A housing closes the space between a mobile robot's base and its roller deck, and carries two emergency stops that may be struck with 250 N. From the floor under the centre (x left, y rear, z up, mm), it stands on a plate at z = 198 with M5 threads at (±230, ±320) and (±84, ±352); its rim floats in grooves 12 wide, from z = 552 to 558, centred 320.5 from the middle at the sides, where they have their full width from y = ±313 on, and 471.5 at the ends. Cartons cross both sides at z = 550 within y = ±275, over an aluminium sill 589 long that is glued on each side's edge, its top at z = 499; beside it the roller rails' ends, from z = 501 up, curve outward to x = ±316, y = ±316; a battery leaves to the left through y = −134 to 46, z = 224 to 356, past a hatch on four M6 inserts, 400 × 130 apart round z = 293. Five controls at the rear (all within x = ±127, centred at z = 295) and 50 mm button cups at z = 490, front left and rear right, need openings. Deck equipment fills x = ±281, y = ±298; 200 a year.

A deep box of this size at 200 a year is a job for thermoforming: ABS, one tool, openings routed afterwards. Sides lean outward 1° for release. The ends step out between z = 386 and 436, so the shape only widens upward and lifts free.

The sheet stretches about 2.5 times, from an opening near 0.57 m² to a surface near 1.45 m². A mean wall of 3.2 mm therefore needs sheet of about 8 mm. The floor's edges form last and come out thinner, so a plug stretches the sheet into the mould first.

The rim ends at z = 555, midway in the 6 mm groove, so forming errors of 3 mm up or down do no harm. The sides are cut down to z = 491 between y = ±298, 59 mm under the cartons, for the sills, and to z = 500 out to y = ±314, so that the rim starts where the grooves have their full width. The rails' ends stand inside the wall, lap it by 2 mm and close the gap beside the sills.

The floor has a 580 × 600 mm opening round the deck equipment, and eight 6.6 mm holes for M5 screws. The hatch window is 360 × 146 mm, 4 mm below and 10 mm above the battery. The control window is 280 × 66 mm. The stop cups get 51 mm holes in the rounded corners, whose curve stiffens the wall.

The model, in FreeCAD:

```python
"""Tub."""

import math
import FreeCAD as App
import Part
from FreeCAD import Vector

SIDES = (-1, 1)  # right, left
ENDS = (-1, 1)  # front, rear
CLEAR = {3: 3.4, 4: 4.5, 5: 5.5, 6: 6.6, 8: 9}  # ISO 273 clearance holes
FRAME_TOP = 186
DECK_T = 12
DECK_TOP = FRAME_TOP + DECK_T
TUB_PLAN, TUB_END, TUB_CORNER, TUB_WALL, TUB_DRAFT, TUB_R = (317, 402, 1200, 138), 474, 172, 3.2, 1, 12
STEP_Z, TUB_TOP = (386, 436), 555
TUB_OPENING, TUB_OPENING_R, TUB_SCREWS = (580, 600), 30, [(-230, 320), (-84, 352), (84, 352), (230, 320)]
SILL_Z = 491
SILL_HALF = 298
NOTCH_Z = 500
NOTCH_HALF = 314
NOTCH_R = 3.2
SWITCH_Z = 295
PANEL_WINDOW = (280, 66)
PANEL_WINDOW_R = 10
BUTTON_Z, BUTTON_BEARINGS = 490, (-20, 115)  # stop buttons on the front left and rear right corners, each for an end and a side
CUP_D = 50
CUP_HOLE, CUP_CUTS = 51, (0, 90)  # the cups' holes are routed from these bearings
HATCH_Z = 293
HATCH_WINDOW = (360, 146)
HATCH_WINDOW_R = 12
HATCH_GRID = (400, 130)
RIVET_HOLE = 9.1


def tan(degrees):
    return math.tan(math.radians(degrees))


def grid(dx, dy):
    return [(i * dx / 2, j * dy / 2) for j in (-1, 1) for i in (-1, 1)]


def corner_of(size):
    """Centre of a plan's corner, and half the angle of its bow."""
    a, b, bow, corner = size
    turn = math.asin((a - corner) / (bow - corner))
    return a - corner, b - bow + (bow - corner) * math.cos(turn), turn


def plan(size, inset=0, z=0):
    a, b, bow, corner = (v - inset for v in size)
    cx, cy, turn = corner_of(size)
    jx, jy = bow * math.sin(turn), b - bow + bow * math.cos(turn)
    middle = (math.pi / 2 - turn) / 2
    mx, my = cx + corner * math.cos(middle), cy + corner * math.sin(middle)
    edges = []
    for k in SIDES:
        start, end = Vector(k * a, -k * cy, z), Vector(k * a, k * cy, z)
        near, far = Vector(k * jx, k * jy, z), Vector(-k * jx, k * jy, z)
        edges += [
            Part.LineSegment(start, end).toShape(),
            Part.Arc(end, Vector(k * mx, k * my, z), near).toShape(),
            Part.Arc(near, Vector(0, k * b, z), far).toShape(),
            Part.Arc(far, Vector(-k * mx, k * my, z), Vector(-k * a, k * cy, z)).toShape(),
        ]
    return Part.Wire(edges)


def rounded(size, r, low, high, plane):
    """A block with rounded corners, from low to high along the plane's normal."""
    box = Part.makeBox(size[0], size[1], high - low, Vector(-size[0] / 2, -size[1] / 2, low))
    corners = [e for e in box.Edges if abs(e.Vertexes[0].Z - e.Vertexes[-1].Z) > 1]
    return box.makeFillet(r, corners).transformed(plane.toMatrix())


def hole(d, spot, low, high, plane):
    cylinder = Part.makeCylinder(d / 2, high - low, Vector(spot[0], spot[1], low))
    return cylinder.transformed(plane.toMatrix())


def level(part, z):
    return [e for e in part.Edges if abs(e.CenterOfMass.z - z) < 0.01]


def upright(x, y, bearing, z=0):
    """An upright plane through (x, y) that faces that bearing."""
    turn = App.Rotation(Vector(0, 0, 1), bearing + 90) * App.Rotation(Vector(1, 0, 0), 90)
    return App.Placement(Vector(x, y, z), turn)


TUB_HOLES = [(x, e * y) for e in ENDS for x, y in TUB_SCREWS]


def tub_size(z, share):
    """The tub's plan at that height, that share of the way from its lower to its upper shape."""
    a, b, bow, corner = (v + (z - DECK_TOP) * tan(TUB_DRAFT) for v in TUB_PLAN)
    rest = (TUB_TOP - z) * tan(TUB_DRAFT)
    return a, b + share * (TUB_END - rest - b), bow, corner + share * (TUB_CORNER - rest - corner)


def tub_body(depth=0, top=TUB_TOP):
    """The tub's outer body, or the one that lies depth under it. Its ends step out in an S."""
    rise, sections = STEP_Z[1] - STEP_Z[0], []
    for u in (k / 16 for k in range(17)):
        z = STEP_Z[0] + u * rise
        lean = math.atan(6 * u * (1 - u) * (tub_size(z, 1)[1] - tub_size(z, 0)[1]) / rise) / 2
        wall = 2 * depth / (1 + math.cos(lean))
        sections.append(plan(tub_size(z, u * u * (3 - 2 * u)), wall * math.cos(lean), z + wall * math.sin(lean)))
    floor = DECK_TOP + depth
    lower = Part.makeLoft([plan(tub_size(floor, 0), depth, floor), sections[0]], True, True)
    lower = lower.makeFillet(TUB_R - depth, level(lower, floor))
    step = Part.makeLoft(sections, True, False, False, 8)
    upper = Part.makeLoft([sections[-1], plan(tub_size(top, 1), depth, top)], True, True)
    return lower.fuse(step).fuse(upper)


def tub_notch():
    """Where the cartons pass, seen from the side."""
    steps = [(NOTCH_HALF, TUB_TOP + 10), (NOTCH_HALF, NOTCH_Z), (SILL_HALF, NOTCH_Z), (SILL_HALF, SILL_Z)]
    points = [Vector(-TUB_END, y, z) for y, z in steps + [(-y, z) for y, z in steps[::-1]]]
    notch = Part.Face(Part.makePolygon(points + points[:1])).extrude(Vector(2 * TUB_END, 0, 0))
    corners = [Vector(0, k * y, z) for k in SIDES for y, z in (steps[1], steps[3])]
    edges = [e for e in notch.Edges if any((e.CenterOfMass - c).Length < 0.01 for c in corners)]
    return notch.makeFillet(NOTCH_R, edges)


CUP_X, CUP_Y, _ = corner_of(tub_size(BUTTON_Z, 1))
CUP_R = tub_size(BUTTON_Z, 1)[3]
CUP_PLANES = [upright(-e * CUP_X, e * CUP_Y, bearing, BUTTON_Z) for e, bearing in zip(ENDS, BUTTON_BEARINGS)]
CUP_CUT_PLANES = []
for p, cut in zip(CUP_PLANES, CUP_CUTS):
    spot = p.multVec(Vector(0, 0, CUP_R - TUB_WALL))
    CUP_CUT_PLANES.append(upright(spot.x, spot.y, cut, BUTTON_Z))
HATCH_PLANE = upright(tub_size(HATCH_Z, 0)[0], 0, 0, HATCH_Z)


def hatch_openings():
    reach = CUP_D / 2
    return [
        rounded(HATCH_WINDOW, HATCH_WINDOW_R, -reach, reach, HATCH_PLANE),
        *[hole(RIVET_HOLE, p, -reach, reach, HATCH_PLANE) for p in grid(*HATCH_GRID)],
    ]


floor, rear = App.Placement(Vector(0, 0, DECK_TOP), App.Rotation()), upright(0, TUB_END, 90, SWITCH_Z)
tub = tub_body().cut(tub_body(TUB_WALL, TUB_TOP + 15))
openings = [rounded(TUB_OPENING, TUB_OPENING_R, 0, TUB_R, floor)]
openings += [hole(CLEAR[6], p, 0, TUB_R, floor) for p in TUB_HOLES]
openings.append(tub_notch())
openings.append(rounded(PANEL_WINDOW, PANEL_WINDOW_R, -TUB_END / 2, 0, rear))
openings += hatch_openings()
openings += [hole(CUP_HOLE, (0, 0), -CUP_D / 2, CUP_D / 2, p) for p in CUP_CUT_PLANES]
for opening in openings:
    tub = tub.cut(opening)

result = tub
Part.show(result)
```
